- Job: outer guide on the right of a rack drawer's frame. A rear bracket telescopes in it to reach the rear rack post.
- Datums: front post face for depth, rack unit's bottom for height, side rail's outer face for sideways distance.
- Rail: runs from 0 to 470 deep. Three round standoffs, 7.1 mm across, 4.8 long and tapped M4 from the rail side, join it to this part at depths 59, 368 and 445, height 13.15.
- Bracket strap: 2.5 thick, 36 high, centred at height 21.8, lying 2.0 to 4.5 mm off the rail. It slides 271 mm and keeps at least 106 mm of overlap. A slot 7.9 mm wide, open at its front end, passes the standoffs. Nylon washers on the rail, 15 mm across and 1.8 thick, lie round the rear two standoffs and keep the strap off the rail.
- Front ear: a strap 2.5 thick and 34.4 high on the rail, from depth 34. An 8 mm hole in it passes the first standoff.
- The rack post leaves 7.2 mm beside the rail.
- Load: at the longest setting the strap's tip presses up with about 120 N, and the strap presses down at this part's rear end with about 170 N.
- Indoors, dry; 2,000 a year.

The part has to keep a sliding strap upright in very little width, so it is a shallow C of 1.2 mm DC01, laser-cut, bent and powder-coated.

Its outer face lies 6 mm off the rail, which leaves 1.2 mm to the post. No screw head fits there, so the standoffs are welded to the inner face and the sheet has no holes.

Inside, it is 37.2 mm high, 0.6 mm more than the strap above and below; in the corners of the bends a square-edged strap has only about 0.1 mm between bare metal. Powder on both parts, at about 0.08 mm a face, takes 0.16 mm, so such a strap rubs there, and the bracket's strap is still drawn square-edged. Its designer is therefore asked to add, before it is made, a 0.5 mm bevel on the strap's two long edges on the web's side, which leaves about 0.3 mm before powder and 0.13 mm after it. The web clears the strap's face by 0.3 mm. The lips make the section 5.4 mm deep. They cover the strap's full thickness and stop 0.6 mm short of the rail.

With the bevel, the middle of the strap's bearing edge lies about 1.8 mm from the web. If only 10 mm of lip carries the 170 N there, the stress is 170 x 1.8 / 2.4 mm³, about 128 MPa.

The channel runs from depth 32 to 463, so the bracket is guided right up to the rear of the frame.

CAD program (FreeCAD, mm):

```python
"""Right channel.

x is the depth from the front post face, y the height from the rack unit's bottom.
z points outward, away from the rail; z = 0 is this part's outer face, 6 mm off the rail.
"""

import FreeCAD as App
import Part
from FreeCAD import Vector

UNIT_H = 43.6
MID_Z = UNIT_H / 2
CHANNEL_T = 1.2
CHANNEL_H = 39.6
CHANNEL_W = 5.4
CHANNEL_Y = (32, 463)

front, rear = CHANNEL_Y


def rounded_bar(height, width, radius):
    """Bar along x, standing on z = -CHANNEL_W, with its two long outer edges rounded."""
    bar = Part.makeBox(
        rear - front, height, width, Vector(front, MID_Z - height / 2, -CHANNEL_W)
    )
    middle = bar.BoundBox.Center.z
    edges = [
        e for e in bar.Edges
        if e.BoundBox.XLength > 1 and e.BoundBox.ZMin > middle
    ]
    return bar.makeFillet(radius, edges)


inside = rounded_bar(CHANNEL_H - 2 * CHANNEL_T, CHANNEL_W - CHANNEL_T, CHANNEL_T)

channel = rounded_bar(CHANNEL_H, CHANNEL_W, 2 * CHANNEL_T).cut(inside)

result = channel
Part.show(result)
```
